- Closes the gap between a robot's fixed base drum and the disc that turns above it, so that no hand gets in.
- Drum top, the datum: a flat land from 800 to 872 mm diameter, with eight M8 threads, 16 deep, on an 840 circle, the first at 22.5°.
- Turning disc: flat underside 30 mm above the drum's top, out to 980 diameter. Inside 676 diameter it reaches lower.
- The gap left to the disc must be 6 mm at most, and nothing may touch as the disc turns ±185°.
- Dry hall; people may step or lean on the edge.
- 5 a year.

A 30 mm gap less at most 6 mm asks for something at least 24 mm high. Plain 25 mm S235 plate does it in one piece and leaves 5 mm to the disc. At this number I have it plasma-cut, with no forming.

The ring is 940 mm outside and 790 inside. It covers the whole land and overhangs it by 34 mm, yet stays 20 mm inside the disc's edge. Its inner edge is 57 mm from the lower part of the disc.

Eight holes match the drum's threads. Each has a counterbore 15 mm wide and 9 deep, so that an M8 cap head of 8 mm sits 1 mm below the top and cannot meet the disc. Zinc plating protects the cut edges.

The part in build123d (millimetres):

```python
"""Guard ring."""

import math
from collections import namedtuple
from build123d import *

X = Vector(1, 0, 0)
Z = Vector(0, 0, 1)
CUT = Mode.SUBTRACT
PITCH = {3: 0.5, 4: 0.7, 5: 0.8, 6: 1, 8: 1.25, 10: 1.5, 12: 1.75, 16: 2, 20: 2.5, 24: 3}
CLEAR = {3: 3.4, 4: 4.5, 5: 5.5, 6: 6.6, 8: 9, 10: 11, 12: 13.5, 16: 17.5, 20: 22, 24: 25}
RIVET_NUT = {4: (6, 8), 6: (9, 11)}  # hole, and length when set


def polar(r, angle):
    return (r * math.cos(math.radians(angle)), r * math.sin(math.radians(angle)))


def circle_of(d, count, start=0):
    return [polar(d / 2, start + 360 * k / count) for k in range(count)]


def revolved(points, plane=Plane.XY):
    """A closed profile of (radius, height), turned about the plane's normal."""
    with BuildPart(mode=Mode.PRIVATE) as piece:
        with BuildSketch(Plane.XZ):
            with BuildLine():
                Polyline(*points, close=True)
            make_face()
        revolve(axis=Axis.Z)
    return piece.part.moved(plane.location)


def outline(points):
    """A polygon of (x, y) or (x, y, corner radius)."""
    with BuildSketch(mode=Mode.PRIVATE) as sketch:
        with BuildLine():
            Polyline(*[p[:2] for p in points], close=True)
        make_face()
        for x, y, r in (p for p in points if len(p) > 2):
            fillet(sketch.vertices().sort_by_distance((x, y, 0))[0], r)
    shape = sketch.sketch.face()
    return shape if shape.normal_at().Z > 0 else -shape


class Holes(namedtuple("Holes", "name plane spots d depth kind fine", defaults=["drill", 0])):
    """Holes from plane into the metal: "drill", "ream", "tap" (depth of thread, and its pitch if fine) or "sink" (flat floor)."""

    def pitch(self):
        return self.fine or PITCH[self.d]

    def drill(self):
        """Diameter and depth of the drill."""
        if self.kind == "tap":
            return round(self.d - self.pitch() + 0.01, 1), self.depth + 3 * self.pitch()
        return (round(self.d - 0.2, 1) if self.d < 13 else self.d - 0.5, self.depth) if self.kind == "ream" else (self.d, self.depth)

    def solids(self):
        d, deep = self.drill()
        point = 0 if self.kind == "sink" else d / 2 / math.tan(math.radians(59))
        pilot = [(d / 2, z) for z in sorted({-self.depth, -deep}, reverse=True)] if d < self.d else []
        tool = revolved([(0, 0), (self.d / 2, 0), (self.d / 2, -self.depth), *pilot, (0, -deep - point)])
        return [tool.moved(place) for place in self.places()]

    def places(self, lift=0):
        return [self.plane.location * Pos(*spot, lift) for spot in self.spots]

    def tapped(self, d, grip, depth):
        """The threads under these clearance holes, in the piece that lies grip further in."""
        return Holes(self.name, self.plane.offset(-grip), self.spots, d, depth, "tap")

    def for_nuts(self, d, grip, wall):
        """The holes for rivet nuts under these clearance holes, in the thin wall that lies grip further in."""
        return Holes(self.name, self.plane.offset(-grip), self.spots, RIVET_NUT[d][0], wall + 1)

    def seen_from(self, place):
        """The same holes in the coordinates of a piece that holds this one at place."""
        return self._replace(plane=Plane(place * self.plane.location))


class Sheet(namedtuple("Sheet", "shape t holes bends", defaults=[(), ()])):
    """Sheet metal in the flat: outline, thickness, cut-outs ((x, y, d) or outlines), and bends (from, to, angle, radius), the outermost first, each with its flange on the left."""

    def flat(self):
        with BuildSketch(mode=Mode.PRIVATE) as sketch:
            add(self.shape)
            for hole in self.holes:
                add(hole if isinstance(hole, Face) else Face(Wire.make_circle(hole[2] / 2, Plane((*hole[:2], 0)))), mode=CUT)
        return sketch.sketch.face()

    def solid(self):
        rest, folded, far = self.flat(), [], 5000
        for start, end, angle, radius in self.bends:
            start, along = Vector(start), (Vector(end) - Vector(start)).normalized()
            across, half = Z.cross(along), bend_allowance(angle, radius, self.t) / 2
            line = Plane(start, x_dir=along, z_dir=Z).location
            zone, flange, rest = (rest & outline([(-far, a), (far, a), (far, b), (-far, b)]).moved(line) for a, b in ((-half, half), (half, far), (-far, -half)))
            axis = Axis(start - across * half + Z * (self.t + radius if angle > 0 else -radius), along if angle > 0 else -along)
            fold = lambda solid: solid.translate(across * (-2 * half)).rotate(axis, abs(angle))
            folded = [(at, fold(solid) if (at - start).dot(across) > half and abs(way.dot(along)) > 0.9 else solid, way) for at, solid, way in folded]
            folded += [(start, fold(Solid.extrude(f, Z * self.t)), along) for f in flange.faces()]
            for f in zone.faces():
                span = [(Vector(v) - start).dot(along) for v in f.vertices()]
                a, b = (start - across * half + along * s for s in (min(span), max(span)))
                folded.append((start, Solid.revolve(Face(Wire.make_polygon([a, b, b + Z * self.t, a + Z * self.t])), abs(angle), axis), along))
            rest = rest.faces()[0]
        with BuildPart(mode=Mode.PRIVATE) as piece:
            extrude(rest, self.t, dir=Z)
            if folded:
                add([solid for _, solid, _ in folded])
        return piece.part


def k_factor(radius, t):
    return 0.38 if radius <= t else 0.43 if radius <= 3 * t else 0.5


def bend_allowance(angle, radius, t):
    return math.radians(abs(angle)) * (radius + k_factor(radius, t) * t)


PLATE_T = 25
DRUM_TOP = 550
GUARD_RING_D = (940, 790)
GUARD_SCREWS = Holes("guard ring screws", Plane.XY.offset(DRUM_TOP + PLATE_T - 9), circle_of(840, 8, 22.5), CLEAR[8], PLATE_T - 8)


def disc(d):
    return Face(Wire.make_circle(d / 2))


GUARD_RING = Sheet(disc(GUARD_RING_D[0]), PLATE_T, [(0, 0, GUARD_RING_D[1])])
GUARD_RING_WORK = [GUARD_SCREWS._replace(plane=Plane.XY.offset(PLATE_T), depth=PLATE_T + 1), Holes("counterbores", Plane.XY.offset(PLATE_T), GUARD_SCREWS.spots, 15, 9, "sink")]


def along(start, way, side=X):
    """A tube's place: from start along way, its own x toward side."""
    return Plane(start, x_dir=side, z_dir=way).location


blank = GUARD_RING.solid()
features = GUARD_RING_WORK

with BuildPart(mode=Mode.PRIVATE) as piece:
    add(blank)
    for feature in features:
        add(feature.solids(), mode=CUT)

result = piece.part
```
